- **Job:** the shelf in a round robot base that forms the lower edge of the laser scanner's slot. The outer skirt hangs from it.
- **Datum:** base axis, x forward. The underside lies 197 mm above the floor.
- **Posts:** M8 studs at (±60, ±105), with posts below and spacers above.
- **Skirt:** outside radius 260; eight M4 threads on radius 242, at 20° and 64° to each side of straight ahead and straight back.
- **Scanner:** on top at (205, 0), four M3 threads on a 44 mm square.
- **Wheel stops:** under it at (−48, ±152), one M6 thread each. Worst push 630 N upward, with the robot on one tyre.
- **Wires:** three 22 mm grommets at (0, ±112) and (−122, 40).
- **Balance:** the robot's centre of mass is about 290 mm up and should be low.
- **Number:** 40 a year.

A flat disc does all of this, so it is laser-cut from 4 mm mild steel, drilled and powder coated. Steel suits this height: the disc weighs about 6.6 kg and lies below the centre of mass, so its weight steadies the robot.

The wheel stop sets the thickness. It pushes 47 mm outside the line of the posts: 630 N × 47 mm = 30 N m. If a strip 120 mm wide carries that, less the post's and the grommet's holes in it, the stress is about 120 MPa, half of the steel's 235.

The radius is 260 mm, so the edge is flush with the skirt and forms the slot's lip. All the screw holes are plain clearance holes: 9 mm for the posts, 6.6 for the stops, 4.5 for the skirt and 3.4 for the scanner. The threads are in the neighbours. The skirt's screws go in from above, where a key reaches them through the slot.

The part in CadQuery (millimetres):

```python
"""Slot floor."""

import math
import cadquery as cq

CLEAR = {2: 2.4, 2.5: 2.9, 3: 3.4, 4: 4.5, 5: 5.5, 6: 6.6, 8: 9}  # ISO 273 medium


def polar(r, angle):
    return r * math.cos(math.radians(angle)), r * math.sin(math.radians(angle))


def around(count, start=0):
    return [start + k * 360 / count for k in range(count)]


BASE_R = 260
FLOOR_Z = 197
FLOOR_T = 4
FLOOR_TOP = FLOOR_Z + FLOOR_T
TAB_R = 242  # the radius of the skirt's screws
CARRIER_Y = 152
SPRING_X = -48
BUMP_M = 6
POST_AT = (120, 210)
POST_M = 8
SCANNER_X = 205
SCANNER_HOLES = 44
WIRE_HOLES, WIRE_HOLE_D = [(0, 112), (0, -112), (-122, 40)], 22


def tab_angles(halves=(0,)):
    """Of a half shell that is drawn about +x."""
    return [half + angle for half in halves for angle in (-64, -20, 20, 64)]


plate = (
    cq.Workplane("XY", origin=(0, 0, FLOOR_Z))
    .circle(BASE_R)
    .extrude(FLOOR_T)
    .faces(">Z")
    .workplane(origin=(0, 0, FLOOR_TOP))
    .rarray(*POST_AT, 2, 2)
    .hole(CLEAR[POST_M])
    .pushPoints(WIRE_HOLES)
    .hole(WIRE_HOLE_D)
    .pushPoints([(SPRING_X, -CARRIER_Y), (SPRING_X, CARRIER_Y)])
    .hole(CLEAR[BUMP_M])
    .pushPoints([polar(TAB_R, angle) for angle in tab_angles(around(2))])
    .hole(CLEAR[4])  # a key reaches the skirts' screws through the scanner's slot
    .center(SCANNER_X, 0)
    .rarray(SCANNER_HOLES, SCANNER_HOLES, 2, 2)
    .hole(CLEAR[3])
)

result = plate
```
